- Job: hold the outer ring of a pump rotor's upper bearing and let it float on rubber, which damps vibration at 1,010 Hz.
- Bearing: 24 mm outside, 6 mm high. Its underside is height 0.
- Tower around the part: 30 mm bore from -5 to +4.5, flared over the top 1 mm.
- Two O-rings of 1.5 mm cord work between part and bore, squeezed by 10%.
- Cover above: a recess 33.2 mm across with its roof at +6.15. In that roof a pocket 24 mm across, up to +7.35, holds a third O-ring of 1.5 mm cord, which takes the bearing's 40 N upward thrust straight from the outer ring.
- Shaft inside: 17 mm across up to -3, then 15.4 mm.
- Under shock the part may move 0.15 mm sideways, up or down before metal stops it.
- Gas at 3 mbar with solvent traces; bake-out at 80 °C.
- 2,000 a year.

Rubber has to carry this bearing in normal running, and metal only under shock. The body is therefore 29.7 mm across in the 30 mm bore, with 0.15 mm free all round. A rim 32.6 mm across stands 0.15 mm above the tower and as far below the cover's recess, so it stops the part both ways.

I turn it from 416 stainless, which cuts freely, and grind the bearing seat to 23.998 mm. That is 0.002 mm tight at 20 °C, and 416 grows slightly less with heat than bearing steel, so at the 80 °C bake-out the seat is about 0.005 mm tight. 303 stainless grows more than the bearing: in the same seat the outer ring is loose from about 37 °C, and at 80 °C by about 0.005 mm. 416 resists rust less well than 303, but at 3 mbar no water condenses on it, so it needs no coating here.

Two grooves, 2 mm wide, leave 1.35 mm of height for the 1.5 mm cord, which gives the 10% squeeze. Both end below the flare of the tower. Between the upper groove and the bearing 1.65 mm of wall remains.

A lip 4 mm high supports the outer ring from below. Its 21 mm bore clears the shaft by 2 mm.

CAD program (CadQuery, mm):

```python
"""Upper bearing mount. z = 0 is its own underside, 4 mm below the bearing's."""

import cadquery as cq

DAMPER = (2, 1.35)  # groove width and squeezed height for a cord of 1.5, squeezed by 10% only
SEAT_R = 15
UPPER_BEARING_R = 12
PUSH_FIT = 0.002  # on diameter, at 20 C; 416 stainless grows less than the bearing, so the seat still grips hot
MOUNT_PLAY, MOUNT_H, MOUNT_LIP, MOUNT_LIP_R, UPPER_GROOVES = 0.15, 10, 4, 10.5, (3.3, 6.3)
MOUNT_RIM_R, MOUNT_RIM = 16.3, 1.35  # the rim floats between tower and cover, which stop it only under shock
UPPER_MOUNT_R = SEAT_R - MOUNT_PLAY
MOUNT_INSIDE = [
    (UPPER_BEARING_R - PUSH_FIT / 2, MOUNT_H), (UPPER_BEARING_R - PUSH_FIT / 2, MOUNT_LIP), (MOUNT_LIP_R, MOUNT_LIP), (MOUNT_LIP_R, 0)]
MOUNT_OUTSIDE = [(UPPER_MOUNT_R, 0), (UPPER_MOUNT_R, MOUNT_H - MOUNT_RIM), (MOUNT_RIM_R, MOUNT_H - MOUNT_RIM), (MOUNT_RIM_R, MOUNT_H)]


def seal_groove(bore_r, z, gland):
    """The groove of an O-ring that presses outward in a bore."""
    width, depth = gland
    return (
        cq.Workplane("XY", origin=(0, 0, z - width / 2))
        .circle(bore_r + 1)
        .circle(bore_r - depth)
        .extrude(width)
    )


section = MOUNT_INSIDE + MOUNT_OUTSIDE

mount = cq.Workplane("XZ").polyline(section).close().revolve(360, (0, 0, 0), (0, 1, 0))
for z in UPPER_GROOVES:
    mount = mount.cut(seal_groove(SEAT_R, z, DAMPER))

result = mount
```
